A sheet-metal cage with battery and training load stands on two round rails under a drone. Four of these supports hold it, two on each rail.

Datum: the rail's axis. The rail is an aluminium tube, 16 mm in diameter, without holes at this place. The support slides on from the end, and its position along the rail is set at assembly. The cage's floor is 1.5 mm thick and lies 10 to 14 mm above the axis. It has two 3.4 mm holes, 16 mm to either side of the rail, for 2.9 × 9.5 tapping screws from above.

A 3 g landing presses each support with 118 N. Keep within 25 mm of the axis sideways and below, because the load hangs next to it. Rain, −20 to 50 °C. 6,000 a year.

An undrilled rail and a free position call for a slit collar. Its bore is 16 mm with walls of about 3 mm, and one M3 screw through the ears beneath closes the 1.6 mm slit. The ears end 19 mm below the axis.

On top is a flat pad 11 mm above the axis and 39 mm wide across the rail. It is a strip 3 mm thick with a block at each end for the screws. The pilot holes are 2.4 mm. Through the 1.5 mm floor a 9.5 mm screw reaches 8 mm deep, which is the height of the blocks.

Along the rail the support is only 9 mm long. That leaves 3.3 mm of plastic on each side of the pilots, and 118 N over 9 × 16 mm presses the rail with less than 1 MPa.

It is moulded in PA6-GF30 along the rail's direction, so the mould forms bore, slit and pad directly. One slide makes both pilot holes, and the clamp screw's hole is drilled.

CAD program (OpenSCAD, mm):

```openscad
// Cage saddle.

$fn = 96;

DRAFT = 1;
CLEAR_M3 = 3.4;
PILOT = 2.4;  // for 2.9 tapping screws
CLAMP_SLIT = 1.6;
CLAMP_EAR = 5;
CLAMP_BOLT = 15.2;
RAIL_D = 16;
SADDLE_TOP = RAIL_D / 2 + 3;
SADDLE_HALF = 4.5;
SADDLE_SCREW_Y = 16;
EAR_END = CLAMP_BOLT + 3.8;
SADDLE_CLAMP_Z = 1 - CLAMP_BOLT;
eps = 0.01;

// A rectangle at z = 0, extruded with draft both ways.
module oblong(x0, x1, y0, y1, half, draft = DRAFT) {
    size = [x1 - x0, y1 - y0];
    by = 2 * half * tan(draft);
    translate([(x0 + x1) / 2, (y0 + y1) / 2, 0])
        for (side = [0, 1])
            mirror([0, 0, side])
                linear_extrude(height = half, scale = [1 - by / size[0], 1 - by / size[1]])
                    square(size, center = true);
}

// The same for a circle about Z.
module boss(radius, half, draft = DRAFT) {
    end_radius = radius - half * tan(draft);
    rotate_extrude()
        polygon([[0, -half], [end_radius, -half], [radius, 0], [end_radius, half], [0, half]]);
}

module across(diameter, x, z) {
    translate([x, 0, z])
        rotate([90, 0, 0])
            cylinder(d = diameter, h = 40, center = true);
}

// The cage's floor rests on this pad, which has a foot at each end.
module pad(half) {
    end = SADDLE_SCREW_Y + 3.6;
    difference() {
        oblong(-end, end, 3, SADDLE_TOP, half, draft = 0.6);
        oblong(-end + 7.2, end - 7.2, 0, SADDLE_TOP - 3, half + eps, draft = -0.6);
    }
}

// A slit collar on a rail that runs along x, with a pad for the cage's floor.
module cage_saddle() {
    half = SADDLE_HALF;
    difference() {
        rotate([90, 0, 90])
            difference() {
                union() {
                    boss(SADDLE_TOP - 0.1, half);
                    pad(half);
                    oblong(-CLAMP_EAR, CLAMP_EAR, -EAR_END, -RAIL_D / 2, half, draft = 0.6);
                }
                boss(RAIL_D / 2, half + eps, draft = -0.6);
                oblong(-CLAMP_SLIT / 2, CLAMP_SLIT / 2, -EAR_END - 1, 0, half + eps, draft = -DRAFT);
            }
        for (y = [-SADDLE_SCREW_Y, SADDLE_SCREW_Y])
            translate([0, y, 0])
                cylinder(d = PILOT, h = SADDLE_TOP + 1);
        across(CLEAR_M3, 0, SADDLE_CLAMP_Z);
    }
}

cage_saddle();
```
